Air cylinders leave the works with a bare threaded stud and a nut on it. Both need protection from knocks and dirt until the user fits the cylinder.

Heights run from the nut's outer face:
- Stud: 4.07 mm across, standing 3.5 mm above the face, with a 0.55 mm chamfer at its tip.
- Nut: hexagon, 8.73 mm across flats, reaching 3.2 mm below the face. Its corners are chamfered at 30° from an 8.5 mm circle.

Requirements:
- Stays on in transport without glue, and comes off by hand.
- Pushed on by hand, in one movement.
- Rises at most 6 mm above the nut's face.
- Storage from -5 to 60 °C.
- 10,000 a year; the shop can't dip parts in soft coatings.

The cover has to stretch, cling and let go, so it is a soft TPE cap. With dipping ruled out, it is injection moulded, parted at the skirt's rim.

The inside follows stud and nut but is 0.2 mm smaller on diameter and across flats. That stretch is the only fastening; how firmly it holds is to be tested. The hexagonal skirt reaches 2.2 mm down the nut and leaves its last 1 mm bare.

Over the nut the walls are about 0.6 mm, close to the thinnest that fills in this shop; round the stud they are thicker. The tip is 1 mm thick, since it takes the knocks, and brings the height above the nut to 4.5 mm.

The nose tapers by 10° toward the tip, which helps it leave the mould. A 1 mm radius blends it into the part over the nut's face, and the tip is rounded to 1.5 mm.

The model, in CadQuery:

```python
"""Thread cover. Z = 0 lies on the nut's outer face."""

from math import radians, tan
import cadquery as cq

ROD_OUT = 3.5  # front face to shoulder, retracted
STUD_D = 4.07  # class 2A allows 3.990 to 4.143
STUD_L = 8
STUD_CHAMFER = 0.55
NUT_AF = 8.73
NUT_T = 3.2
NUT_GAP = 1.3  # from the rod's shoulder
NUT_FACE_D = 8.5
NUT_CHAMFER_ANGLE = 30
COVER_WALL = 0.6  # the thinnest wall that fills
COVER_TIP_T = 1
COVER_GRIP = 0.2  # on diameter
COVER_SKIRT = 2.2  # how far it reaches over the nut
COVER_TAPER = 10
COVER_BLEND_R = 1
COVER_TIP_R = 1.5
COVER_CORNER_R = 1
TIP_OUT = ROD_OUT + STUD_L
NUT_OUT = ROD_OUT + NUT_GAP

stud_l = TIP_OUT - NUT_OUT - NUT_T
stud_r, flat_r = (STUD_D - COVER_GRIP) / 2, (NUT_AF - COVER_GRIP) / 2
slope = tan(radians(NUT_CHAMFER_ANGLE))
flare = (stud_l + COVER_TIP_T - COVER_WALL) * tan(radians(COVER_TAPER))

nut_cone = (
    cq.Workplane("XZ")
    .polyline([(0, -COVER_SKIRT), (NUT_FACE_D / 2 + COVER_SKIRT / slope, -COVER_SKIRT), (NUT_FACE_D / 2, 0), (0, 0)])
    .close()
    .revolve(360, (0, 0, 0), (0, 1, 0))
)
stud = cq.Workplane("XY").circle(stud_r).extrude(stud_l).edges(">Z").chamfer(STUD_CHAMFER)
room = (
    cq.Workplane("XY")
    .transformed(rotate=(0, 0, 30))
    .polygon(6, 2 * flat_r, circumscribed=True)
    .extrude(-COVER_SKIRT)
    .intersect(nut_cone)
    .union(stud)
)

# A tapered, domed nose over the stud that blends into the nut's face
root = (stud_r + COVER_WALL + flare, COVER_WALL)
tip = (stud_r + COVER_WALL, stud_l + COVER_TIP_T)
section = (
    cq.Sketch()
    .polygon([
        (0, -COVER_SKIRT),
        (flat_r + (COVER_SKIRT + COVER_WALL) / slope, -COVER_SKIRT),
        (flat_r, COVER_WALL),
        root,
        tip,
        (0, stud_l + COVER_TIP_T),
        (0, -COVER_SKIRT),
    ])
    .vertices(cq.selectors.NearestToPointSelector((*root, 0)))
    .fillet(COVER_BLEND_R)
    .reset()
    .vertices(cq.selectors.NearestToPointSelector((*tip, 0)))
    .fillet(COVER_TIP_R)
    .reset()
)
nose = cq.Workplane("XZ").placeSketch(section).revolve(360, (0, 0, 0), (0, 1, 0))

# Hexagonal skirt
skirt = (
    cq.Workplane("XY")
    .transformed(rotate=(0, 0, 30))
    .polygon(6, 2 * (flat_r + COVER_WALL), circumscribed=True)
    .extrude(STUD_L, both=True)
    .edges("|Z")
    .fillet(COVER_CORNER_R)
)

result = nose.intersect(skirt).cut(room)
```
